This ring closes the blades of a small suction fan from above, so that air can't slip back over them. It turns with the fan wheel at 14,000 rpm. Heights are from the motor's mounting face.

The wheel is acetal, with ten blades about 1 mm thick. Their tops lie at 12 mm and run from the edge of a 22 mm inlet out to a radius of 21.9 mm.

The fixed cover above has its inner face at 15 mm, with a round inlet opening 25.7 mm across. A lip of the cover hangs down to 13.5 mm, as near as 23.1 mm to the axis. Below it the housing's wall stays at least 24.5 mm away.

The ring must:
- centre itself on the blades, with no fixture;
- stay on for 600 hours of running;
- limit the leak between wheel and cover without touching it;
- be made 200,000 times a year.

Since it has to stay on blades that are only 1 mm thick, I weld it to them. That calls for the wheel's own plastic, so it is moulded in acetal.

The blades' tops are flat. Against a flat underside nothing would melt first, and an ultrasonic weld would be weak and uneven. So the underside has three circular ridges, at radii of 14, 17 and 20 mm, each 0.5 mm high and 0.6 mm wide at its root, which melt onto the blades. They are that tall and sharp because acetal melts late and sets fast. Between the blades they stay, and stand 0.5 mm into the air's way.

The disc is 1.2 mm thick, from 12 to 13.2 mm, and stays 0.3 mm below the cover's lip. It is 46 mm across. At its edge a rim reaches 0.9 mm down outside the blade tips, so that it still reaches 0.4 mm past them until the ridges melt. Its play is about 0.15 mm at first, and 0.1 mm once the ring has sunk onto the blades. This centres the ring before welding, which matters because an off-centre ring would shake at this speed.

Round the 22 mm eye stands a neck, 24.4 mm across outside. It rises to 15.8 mm and so enters the cover's opening by 0.8 mm. Air that leaks back must turn through a gap of about 0.65 mm; a neck that ended below the cover would leave an open path. The gap is wide enough for the assembly's errors.

On the underside the eye's edge is bevelled, to lead the air outward into the blades.

The part in FreeCAD (millimetres):

```python
"""Impeller shroud. Its lip centres it on the tips of the blades."""

import FreeCAD as App
import Part
from FreeCAD import Vector

IMPELLER_D = 44
IMPELLER_EYE = 22
IMPELLER_TOP = 12
VOLUTE_H = 15
WELD_RIDGES = (14, 17, 20)  # radii of the ridges that melt onto the blades, drawn as moulded


def revolved(profile):
    """A profile of (r, z), revolved about z."""
    points = [Vector(x, 0, z) for x, z in profile]
    section = Part.Face(Part.makePolygon(points + points[:1]))
    return Part.makeSolid(section.revolve(Vector(0, 0, 0), Vector(0, 0, 1), 360))


eye, r, top, lip = IMPELLER_EYE / 2, IMPELLER_D / 2, IMPELLER_TOP + 1.2, IMPELLER_TOP - 0.9
ridges = [(middle + out, IMPELLER_TOP - down) for middle in WELD_RIDGES for out, down in ((-0.3, 0), (0, 0.5), (0.3, 0))]

result = revolved([
    (eye + 0.8, IMPELLER_TOP),
    *ridges,
    (r, IMPELLER_TOP),
    (r + 0.1, lip),
    (r + 1, lip),
    (r + 1, top),
    (eye + 1.3, top),
    (eye + 1.2, VOLUTE_H + 0.8),
    (eye, VOLUTE_H + 0.8),
    (eye + 0.05, top - 0.4),
])
Part.show(result)
```
